A 1.8 kg classroom robot walks on smooth desks and needs a tread under each plastic foot: 20,000 a year, the same piece left and right.

- The foot's flat underside begins at the toe bumper and runs 98 mm back. It is 58 mm wide; beyond it the edges curve up.
- At the heel, both corners of the flat are cut off by about 5 mm each way.
- Four screw recesses, under 5 mm across, open in it, 18 mm to each side of the centre line, 16 and 92 mm behind the bumper. They should be hidden from pupils.
- The foot is built for a tread 1 mm thick.
- One foot carries up to 18 N.
- It must grip, leave the desk unmarked by screw heads, and stay on while the robot shuffles.

Flat, thin and with no features, this is a piece to cut from sheet. Self-adhesive NBR, 1 mm thick, is cut on a steel-rule die, which costs far less than a rubber mould. The adhesive holds over the whole face, so no fixing has to reach through the tread.

The pad is 57 mm wide and 96.5 mm long. It starts 0.5 mm behind the bumper and stays about 0.5 mm inside the flat at the sides, so no edge hangs over the curve, where it would peel. The heel corners have a radius of 7 mm: square ones would stick out past the cut corners of the flat. At the toe 3 mm is enough.

It has no holes, so it covers the four screw recesses. Opening the foot therefore costs a new pad. The outline is symmetrical and fits both feet. Under 18 N the pressure is only about 0.003 MPa, so wear and grip matter, not strength.

CAD program (CadQuery, mm):

```python
"""Sole pad. The origin is on the foot's centre line, 60 mm behind the toe bumper; +y runs to the heel, and z = 0 is the face on the desk."""

import cadquery as cq

PAD_T = 1
TOE_Y = -60
SOLE_PAD = [(28.5, TOE_Y + 0.5, 3), (28.5, 37, 7)]  # right half's corners: x, y, radius

(half_width, toe, toe_radius), (_, heel, heel_radius) = SOLE_PAD

sheet = (
    cq.Workplane("XY", origin=(0, toe, 0))
    .box(2 * half_width, heel - toe, PAD_T, centered=(True, False, False))
    .edges("|Z and <Y")
    .fillet(toe_radius)
    .edges("|Z and >Y")
    .fillet(heel_radius)
)

result = sheet
```
